- Fixes an ultrasonic module behind a robot's curved shell. No screw may show outside.
- Datum: centre of the module board's front face, z outward, y up.
- Module: board 45 x 20 mm, about 9 g. Two transducers, 16 mm across and 12 mm long, at x ±13. Screw holes of 2 mm at (20.5, 8.25) and (−20.5, −8.25). A block 9 x 4 mm, 3 mm high, stands on its front at (0, 7).
- Shell: inner wall 137 mm in radius about an upright axis 126.4 mm behind the datum, with 16.5 mm holes for the transducers.
- The module must be replaceable.
- 400 a year, indoors.

With no screw allowed outside, the holder is glued to the wall and the module screwed to the holder. Its front must match the curve for a good glue joint, so it is cut to the wall's own shape: 10.6 mm deep in the middle and less toward the ends. Printing in PA12 gives that curve without a mould.

Two collars with 16.5 mm bores fit over the transducers, which locate the holder in the shell's holes while the glue sets. The glue must stay clear of the bores: in the 0.25 mm gap round a transducer it would hold the module for good. The collars are 19 mm outside (HOLDER_D). That leaves a 1.25 mm wall and passes the block's corner by 0.36 mm, and a PA12 print is true to about 0.3 mm. Collars of 19.5 mm would have a 1.5 mm wall but pass the corner by only 0.1 mm, so that one could foul the block and hold the board off its seat. The web between them is 6 mm high and runs 2 mm below the block.

Two 5.5 mm bosses have 1.3 mm pilots, 6 mm deep, for 1.7 mm tapping screws. About 3 mm stays closed toward the glue.

The part in CadQuery (millimetres):

```python
"""Sonar holder. Two collars and two screw bosses, shaped to the body's inner wall. It is glued there with its module on it, whose transducers are its pilots"""

from math import radians, tan
import cadquery as cq

PILOT_D, PILOT_L, TAP_BOSS_D = 1.3, 6, 5.5  # for 1.7 mm tapping screws
CORE_DRAFT = 0.6
CORE_R = 136.7  # inside the body at the height SLOT_Z, where it is narrowest
RING_Z = 161.5  # the wall's upper end
LINE_Z = 66
SLOT_Z = 112
SONAR_Z = 82
SONAR_FACE_R = 138.4
SONAR_PITCH = 26
SONAR_L = 12
SONAR_HOLE = 16.5
HOLDER_D, HOLDER_WEB = 19, 6  # the collars pass the block on the module's front by 0.36 mm
SONAR_SCREWS = ((20.5, 8.25), (-20.5, -8.25))
SONAR_R = SONAR_FACE_R - SONAR_L
COLLARS = ((-SONAR_PITCH / 2, 0), (SONAR_PITCH / 2, 0))


def wall_r(z):
    """The body's inner radius at a height."""
    return CORE_R + abs(z - SLOT_Z) * tan(radians(CORE_DRAFT))


def inner_drum():
    """The room inside the body, in the holder's frame: y is up and z faces outward."""
    outline = [(0, LINE_Z), *[(wall_r(z), z) for z in (LINE_Z, SLOT_Z, RING_Z)], (0, RING_Z)]
    return (
        cq.Workplane("XY", origin=(0, 0, -SONAR_R))
        .polyline([(r, z - SONAR_Z) for r, z in outline])
        .close()
        .revolve(360, (0, 0), (0, 1))
    )


holder = (
    cq.Workplane("XY")
    .rect(SONAR_PITCH, HOLDER_WEB)
    .extrude(SONAR_L)
    .pushPoints(COLLARS)
    .circle(HOLDER_D / 2)
    .extrude(SONAR_L)
    .pushPoints(SONAR_SCREWS)
    .circle(TAP_BOSS_D / 2)
    .extrude(SONAR_L)
    .pushPoints(COLLARS)
    .circle(SONAR_HOLE / 2)
    .cutBlind(SONAR_L)
    .pushPoints(SONAR_SCREWS)
    .circle(PILOT_D / 2)
    .cutBlind(PILOT_L)
    .intersect(inner_drum())
)

result = holder
```
